An installer wiring the rear of a patch panel needs the colour order in view, right between the two rows of terminals. This part carries that print. It goes on the plastic cable support of each six-port module, whose top has a flat of 90 x 12.9 mm with rounded long edges. Datum: the centre of that flat. The terminals' wire slots begin 0.2 mm above it, and cables are later laid across it and drawn sideways, so nothing may catch them. Air is indoor, -10 to 60 °C. It is put on by hand, as the last piece. Two go on each panel, 100,000 a year.

Print on a flat face needs no more than a self-adhesive film. I choose PET, 0.2 mm thick, which brings its face level with the floors of the wire slots, so wires run on into them without a step.

It is 74 x 12 mm. That leaves 0.45 mm on each long side, so the film stays off the rounded edges, where it would start to peel. The 8 mm left at each end gives a hand some tolerance when placing it.

The corners are rounded to R1, because a square corner lifts first when a cable is dragged over it. A steel-rule die cuts this outline from printed film.

The part in FreeCAD (millimetres):

```python
"""Wiring label."""

import FreeCAD as App
import Part
from FreeCAD import Vector

CORNER_R = 1
LABEL_L, LABEL_H, LABEL_T = 74, 12, 0.2

label = Part.makeBox(
    LABEL_L, LABEL_H, LABEL_T, Vector(-LABEL_L / 2, -LABEL_H / 2, 0)
)
upright_edges = [
    e for e in label.Edges
    if abs(e.Vertexes[0].Z - e.Vertexes[1].Z) > LABEL_T / 2
]
label = label.makeFillet(CORNER_R, upright_edges)

result = label
Part.show(result)
```
